This is the floor of a gripper that holds a curling stone between rollers. It carries the lower bearings of the gripper's shafts. Positions are (x, y) in mm, x from the centreline to the robot's left and y backward from its front wheel axle.

- Bearings 10 × 22 × 6, put in from above: (±109, 73), (±156, 160) and (31, 188). Each takes up to 400 N sideways.
- Round pins of 8 mm, each held by an M4 button-head screw from below, stand on the top face at (±68, 76), (±122, 125), (0, 166) and (0, 210). Two more at (±41, 113) must shift 4 mm either way along x to tension a belt.
- M6 screws pass upward at (±104, 238).
- A driver must reach screws above at (±31, 236).
- The stone, up to 291 mm across, sits with its centre at (0, -70) to (0, -76).
- Rollers 78 mm across turn about (±109, 73), their tops 12 mm below the plate's top face.
- Ice rink air; four a year.

Five shafts run from this plate into bearings in a matching plate above and must stand square to both, so the positions of the seats matter most. The blank is laser-cut from 8 mm 6061, and all seats, slots and holes are then milled in one holding.

Eight millimetres gives each bearing its 6 mm seat and leaves a 2 mm lip with an 18 mm hole under it. The plate also stays 4 mm clear of the rollers. The screw heads under the pins at (±68, 76) reach 1.7 mm in over the rollers' rims, but the heads are domed and the rims have a 3 mm chamfer, so over 3 mm stays free there too. At 400 N a seat sees only 400 / (22 × 6) = 3 MPa. The four outer shafts have round ears of 28 mm radius, which leave at least 14 mm of metal beyond the seat.

The front edge is cut back to a 154 mm radius round the stone's centre, so the largest stone clears it. The belt's two pins get slots 4.5 mm wide with 8 mm of travel; the fixed pins get plain 4.5 mm holes. Two 12 mm holes let a driver through. The model draws the outer edges sharp; they are broken by 0.5 mm for the hands that work here. The plate is then anodised with its bearing seats masked, as a film of 10 µm would narrow them by about 0.01 mm and double the bearings' press.

The model, in OpenSCAD:

```openscad
// Lower gripper plate. z is measured up from the ice: the plate lies between 92 and 100.

$fn = 96;
eps = 0.01;

// ISO 273 medium
CLEARANCE_4 = 4.5;
CLEARANCE_6 = 6.6;

BEARING_6900 = [10, 22, 6];
LEAD_IN = 0.4;
JOURNAL = 0.01;
STONE_D = 280;
STONE_HELD_Y = -70;
GRIP_T = 8;
GRIP_LOW = 92;
GRIP_FLOOR = GRIP_LOW + GRIP_T;
GRIP_HALF = 137;
GRIP_REAR = 255;
GRIP_EAR = 28;
GRIP_LIP_D = 18;
GRIP_CORNER = 14;
PIVOT = [109, 73];
BELL = [156, 160];
GEAR_Y = 188;
GEAR_MODULE = 2;
GEAR_TEETH = 31;
GEAR_X = GEAR_MODULE * GEAR_TEETH / 2;
CRANK_R = 48;
GUIDE = [68, 76];
TENSIONER = [41, 113];
TENSION_TRAVEL = 8;
GRIP_SPACER = [122, 125];
REAR_POST = [104, 238];
CRANK_PIN = [GEAR_X, GEAR_Y + CRANK_R];
DRIVER_D = 12;

function both(points) = [for (s = [1, -1], p = points) [s * p[0], p[1]]];

NIP_PINS = [for (y = [-22, 22]) [0, GEAR_Y + y]];  // keep fingers out of the gears' mesh
GRIP_PINS = concat(both([GUIDE, TENSIONER, GRIP_SPACER]), NIP_PINS);
SHAFTS = concat(both([PIVOT, BELL]), [[GEAR_X, GEAR_Y]]);

module outline() {
    hull() {
        polygon([
            [-PIVOT[0], 58], [PIVOT[0], 58],
            [GRIP_HALF - 1, PIVOT[1]], [-(GRIP_HALF - 1), PIVOT[1]]
        ]);
        for (p = both([[GRIP_HALF - 1 - GRIP_CORNER, GRIP_REAR - GRIP_CORNER]]))
            translate(p) circle(GRIP_CORNER);
    }
}

module slot(travel, d) {
    hull()
        for (x = [-travel / 2, travel / 2])
            translate([x, 0]) circle(d = d);
}

module plan() {
    difference() {
        union() {
            outline();
            for (p = both([PIVOT, BELL]))
                translate(p) circle(GRIP_EAR);
        }
        translate([0, STONE_HELD_Y]) circle(STONE_D / 2 + 14, $fn = 480);
        for (p = both([TENSIONER]))
            translate(p) slot(TENSION_TRAVEL, CLEARANCE_4);
    }
}

// Round holes through the plate.
module bore(d, points) {
    for (p = points)
        translate([p[0], p[1], GRIP_LOW - eps])
            cylinder(d = d, h = GRIP_T + 2 * eps);
}

// A bore that fits, with its lead-in.
module seat(d, depth, points) {
    for (p = points)
        translate([p[0], p[1], GRIP_FLOOR]) {
            translate([0, 0, -depth])
                cylinder(d = d, h = depth + eps);
            translate([0, 0, -LEAD_IN])
                cylinder(r1 = d / 2, r2 = d / 2 + LEAD_IN + eps, h = LEAD_IN + eps);
        }
}

difference() {
    translate([0, 0, GRIP_LOW])
        linear_extrude(GRIP_T) plan();
    seat(BEARING_6900[1] - JOURNAL, BEARING_6900[2], SHAFTS);
    bore(GRIP_LIP_D, SHAFTS);
    bore(CLEARANCE_6, both([REAR_POST]));
    bore(CLEARANCE_4, GRIP_PINS);
    bore(DRIVER_D, both([CRANK_PIN]));  // a driver reaches the crank pins here
}
```
